Between a quadcopter's flat roof and its strapped-on battery there are screw heads that must not dent the cells. This part keeps the battery off them.

Positions are x from the centre line and y aft from frame zero. Button heads 3.5 mm across and 1.3 mm high sit at (±10, -1) and (±10, 39.5); they must seat on the roof itself. At (±10, 49) the buyer may fit button or cap heads up to 3.8 mm across and 2 mm high. The strap comes up through two roof slots, each 30 x 2.1 mm, at x = ±8 and centred on y = 18.3.

A camera mount on the same roof ends at y = -4. The roof is 23.6 to 25 mm wide here, and a slight overhang does no harm. Double-sided tape under its whole face holds the pad to the roof.

The battery weighs up to 107 g and presses with 9.5 N at 9 g. We make 300 a year and can't pay for a mould or a cutting die.

Thickness follows from the heads: 2 mm of PA12 leaves the button heads 0.7 mm below the battery, and a cap head comes just flush. That is without the tape, and for a cap head it is too little: a pad printed 0.2 mm thin would let the head stand 0.2 mm proud and dent a cell. So the tape is acrylic foam tape 0.5 mm thick, which keeps a cap head 0.3 mm below the battery even then. It is stuck to the pad first and cut out with a knife at the screw holes and strap slots, so that the heads still seat on the roof. Nylon powder printing needs no tool and rounds the top edges of rim, window and strap slots in the same step.

Holes of 3.8 mm let the four roof screws seat on the roof, not on plastic that would creep under them. The pair at y = 49 is 4 mm, for the wider heads. The strap slots repeat the roof's, so the webbing passes straight through.

The pad is 55.5 mm long and 25.6 mm wide at the screw holes, and starts 0.3 mm behind the camera mount. A window 8 mm wide along the middle, and open ends front and back, save mass. The load of 9.5 N spreads over the rails that remain, each backed by the roof, so strength doesn't set any size.

CAD program (CadQuery, mm):

```python
"""Battery pad. Its holes pass the screw heads, which seat on the top plate and lie below the battery."""

import cadquery as cq

PRINT_T = 2                         # battery pad, base of the camera mount
SOFT_EDGE = 0.4                     # top edges of the printed fittings
HEAD_ROOM = 3.8                     # passes an M2 button head
FRONT_POST = (10, -1)
REAR_POST = (10, 39.5)
STACK = 20                          # 20 x 20 M2 board pattern
VIDEO_Y = 59                        # video transmitter, under the top plate
VIDEO_BOLTS = [(STACK / 2, VIDEO_Y + way * STACK / 2) for way in (-1, 1)]
STRAP_X, STRAP_Y, STRAP_L, STRAP_W = 8, 18.3, 30, 2.1   # slots for the battery strap
PAD_W, PAD_FRONT, PAD_BACK = 12.8, -3.7, 51.8   # half width over the screw holes, and the ends
PAD_OUTLINE = [(6, 0.1, 1.5), (7.7, PAD_FRONT, 1.6), (PAD_W, PAD_FRONT, 2.5), (PAD_W, 2, 5), (12.1, 5, 5), (12.1, 33, 5), (PAD_W, 38, 5),
               (PAD_W, PAD_BACK, 2.5), (7.1, PAD_BACK, 2.5), (6.6, 38, 4.5)]
PAD_WINDOW = [(4, 2.5, 0.8), (4, 35.8, 0.8)]
VIDEO_HEAD_ROOM = 4                 # passes a cap head 2 high, which foam tape 0.5 thick under the pad keeps below the battery


def pair(*stations):
    """Each station on the -x side and on the +x side."""
    return [(way * x, y) for x, y in stations for way in (-1, 1)]


def both(half):
    """A whole outline from its +x half."""
    return half + [(-x, y, r) for x, y, r in reversed(half) if x]


def rounded(corners):
    """A sketch of straight sides with a radius at each corner (x, y, radius)."""
    shape = cq.Sketch().polygon([corner[:2] for corner in corners + corners[:1]])
    for x, y, radius in corners:
        shape = shape.reset().vertices(cq.selectors.NearestToPointSelector((x, y, 0))).fillet(radius)
    return shape.reset()


window = cq.Workplane("XY").placeSketch(rounded(both(PAD_WINDOW))).extrude(PRINT_T)
slots = (
    cq.Workplane("XY")
    .pushPoints(pair((STRAP_X, STRAP_Y)))
    .slot2D(STRAP_L, STRAP_W, 90)
    .extrude(PRINT_T)
)

result = (
    cq.Workplane("XY")
    .placeSketch(rounded(both(PAD_OUTLINE)))
    .extrude(PRINT_T)
    .cut(window)
    .cut(slots)
    .faces(">Z")
    .edges()
    .fillet(SOFT_EDGE)
    .faces(">Z")
    .workplane(origin=(0, 0, 0))
    .pushPoints(pair(FRONT_POST, REAR_POST))
    .hole(HEAD_ROOM)
    .pushPoints(pair(VIDEO_BOLTS[0]))
    .hole(VIDEO_HEAD_ROOM)
)
```
